The steering angle of a drive unit is read by an encoder that rolls round a fixed ring gear. This pinion connects the two and carries no load beyond the encoder's own friction.

- Ring gear: 110 external teeth, module 3, 20 degrees, tip radius 168 mm. Centre distance 192 mm.
- Heights above the encoder's flange: ring teeth from 10 to 45 mm; the encoder's pilot, 36 mm across, ends at 10 mm.
- Encoder shaft: 10 mm in diameter, ending at 30 mm, with a flat on its last 16 mm.
- A plate passes overhead at 55 mm.

The unit turns 110 degrees each way at 30 degrees a second. The gear space gets little grease and some dust. The reading should be good to about 0.1 degree. 80 a year.

The centre distance leaves no choice of teeth: 2 x 192 / 3 - 110 = 18. With no torque to carry, acetal is enough. It runs against steel with hardly any grease and is quick to turn from rod and hob.

The teeth are 10 mm wide. Set 11.5 mm above the encoder's flange, they clear its pilot by 1.5 mm and lie wholly within the ring's teeth. Each tooth is 0.125 mm thinner than nominal, so the pinion cannot bind. With the same allowance on the ring, the play is 0.25 mm, or 0.09 degree at the ring's pitch radius of 165 mm.

A hub of 30 mm diameter and 9 mm length takes an M4 set screw, which meets the flat on the shaft. The hub is smaller than the root circle of 46.5 mm, so the hob runs out freely, and it passes the ring's tips by 9 mm.

CAD program (CadQuery, mm):

```python
"""Encoder pinion. z = 0 is the lower face of the teeth, 11.5 mm above the encoder's flange; the hub points up."""

import math
import cadquery as cq


def polar(radius, angle):
    return radius * math.cos(math.radians(angle)), radius * math.sin(math.radians(angle))


MODULE = 3
ENCODER_TEETH = 18
BACKLASH = 0.25
ENCODER_SHAFT = 10
ENCODER_FACE = 10
ENCODER_HUB = (30, 9)


def gear(teeth, height):
    """Involute teeth of 20 degrees; the first points along X."""
    pitch = MODULE * teeth / 2
    base, root, tip = pitch * math.cos(math.radians(20)), pitch - 1.25 * MODULE, pitch + MODULE
    involute = lambda r: math.sqrt(max(r * r / base / base - 1, 0)) - math.acos(min(base / r, 1))
    half = lambda r: math.degrees((math.pi * MODULE / 2 - BACKLASH / 2) / (2 * pitch) + involute(pitch) - involute(r))
    point = lambda r, side, k: polar(r, 360 * k / teeth + side * half(r))
    outline = cq.Workplane("XY").moveTo(*point(root, 1, -1))
    for k in range(teeth):
        outline = (
            outline.lineTo(*point(root, -1, k))
            .lineTo(*point(base, -1, k))
            .threePointArc(point(pitch, -1, k), point(tip, -1, k))
            .lineTo(*point(tip, 1, k))
            .threePointArc(point(pitch, 1, k), point(base, 1, k))
            .lineTo(*point(root, 1, k))
        )
    return outline.close().extrude(height)


ENCODER_OD = MODULE * (ENCODER_TEETH + 2)
SET_SCREW_Z = ENCODER_FACE + ENCODER_HUB[1] / 2


def make_encoder_pinion():
    blank = (
        cq.Workplane("XY")
        .circle(ENCODER_OD / 2)
        .extrude(ENCODER_FACE)
        .edges("%CIRCLE")
        .chamfer(0.5)
        .faces(">Z")
        .workplane()
        .circle(ENCODER_HUB[0] / 2)
        .extrude(ENCODER_HUB[1])
        .faces(">Z")
        .edges()
        .chamfer(0.5)
        .faces(">Z")
        .workplane()
        .hole(ENCODER_SHAFT)
        .faces("<Z")
        .edges(cq.selectors.RadiusNthSelector(0))
        .chamfer(0.5)
    )
    set_screw = cq.Workplane("YZ", origin=(0, 0, SET_SCREW_Z)).circle(4 / 2).extrude(ENCODER_HUB[0])
    return blank.intersect(gear(ENCODER_TEETH, ENCODER_FACE + ENCODER_HUB[1])).cut(set_screw)


result = make_encoder_pinion()
```
